A quadcopter motor needs its shaft: it turns in two ball bearings, carries the rotor's cap and clamps the propeller. All heights are from the motor's mounting face.

- Bearings: bore 4 mm, at 2.8 to 6.8 and 9.5 to 13.5. The shaft slides in and rests on the upper one's inner ring, which is 5.6 mm across; the shield beside it must not be touched.
- Cap: 5 mm bore from 14.5 to 19.5, a press fit. The nut's pull must not shift it.
- Propeller: 5.03 mm bore, 19.5 to 26.5, under an M5 x 0.8 lock nut 6.6 mm high.
- Below: an M2.5 x 4 screw with a 0.8 mm washer holds an O-ring, squeezed to 1.2 mm, and a 0.7 mm thrust washer against the lower bearing.

It runs at 27,000 rpm with 11.6 N of thrust. Allow for a 100 N side blow at the propeller's middle. Damp is normal. 6,000 a year.

Side blows and sliding fits ask for a hard, true shaft that doesn't rust: stainless steel 420, turned, hardened and ground.

The journal is 3.99 mm, so it slides into the bearings. A 100 N blow acts 11.5 mm above the upper bearing's middle and gives 1,150 / 6.2 mm³ = 185 MPa, far below the hardened steel's yield.

Above the journal comes a 5.2 mm collar, which touches only the bearing's inner ring. On it sits a 7 mm flange, 0.6 mm thick, under the cap, so the nut squeezes propeller and cap against steel and the press fit carries none of that pull. The cap's seat is 5.012 mm for a light press.

The top ends at 34 mm, 0.9 mm past the nut, and has a 2.5 mm bore, 9 mm deep. The lower end stops at 0.9 mm, where the squeezed O-ring ends. Its M2.5 thread is 4.5 mm deep for 3.2 mm of screw, so the washer seats on the shaft's end first.

CAD program (CadQuery, mm):

```python
"""Motor shaft."""

from math import radians, tan
import cadquery as cq

MOTOR_H = 19.5
SHAFT_TOP = 34
STATOR_L = 7
STATOR_Z = 6.5
STATOR_TOP = STATOR_Z + STATOR_L
BEARING_BORE = 4
BEARING_W = 4
BEARING_Z = (2.8, STATOR_TOP - BEARING_W)
ABUTMENT_D = 5.2
BELL_HUB_Z = 14.5
SHAFT_D, SHAFT_PRESS = 5, 0.012                                         # M5 x 0.8 propeller shaft
JOURNAL_D, FLANGE_D, FLANGE_T = BEARING_BORE - 0.01, 7, 0.6             # the flange takes the nut's pull
SHAFT_BORE = 2.5
SHAFT_BORE_L = 9
THRUST_T = 0.7
O_RING_SQUEEZED = 1.2
THRUST_Z = BEARING_Z[0] - THRUST_T
SHAFT_END = THRUST_Z - O_RING_SQUEEZED
END_SCREW_D = 2.5
END_TAP_L = 4.5
END_CORE = 2.05
END_CORE_L = 6
CHAMFER = 0.3
DRILL_POINT = 1 / tan(radians(59))


def turned(profile):
    """A solid of revolution about z through (radius, z) corners."""
    return cq.Workplane("XZ").polyline(profile).close().revolve(360, (0, 0, 0), (0, 1, 0))


journal, r, c = JOURNAL_D / 2, SHAFT_D / 2, CHAMFER
seat, point = (SHAFT_D + SHAFT_PRESS) / 2, DRILL_POINT
shaft = turned([(0, SHAFT_END), (journal - 0.2, SHAFT_END), (journal, SHAFT_END + 0.2), (journal, STATOR_TOP), (ABUTMENT_D / 2, STATOR_TOP),
                (ABUTMENT_D / 2, BELL_HUB_Z - FLANGE_T), (FLANGE_D / 2, BELL_HUB_Z - FLANGE_T), (FLANGE_D / 2, BELL_HUB_Z),
                (seat, BELL_HUB_Z), (seat, MOTOR_H - c), (r, MOTOR_H), (r, SHAFT_TOP - 0.5), (r - 0.5, SHAFT_TOP), (0, SHAFT_TOP)])
floor = SHAFT_TOP - SHAFT_BORE_L
shaft = shaft.cut(turned([(0, SHAFT_TOP), (SHAFT_BORE / 2, SHAFT_TOP), (SHAFT_BORE / 2, floor), (0, floor - SHAFT_BORE / 2 * point)]))
tap, core = SHAFT_END + END_TAP_L, SHAFT_END + END_CORE_L
shaft = shaft.cut(turned([(0, SHAFT_END), (END_SCREW_D / 2, SHAFT_END), (END_SCREW_D / 2, tap), (END_CORE / 2, tap),
                          (END_CORE / 2, core), (0, core + END_CORE / 2 * point)]))

result = shaft
```
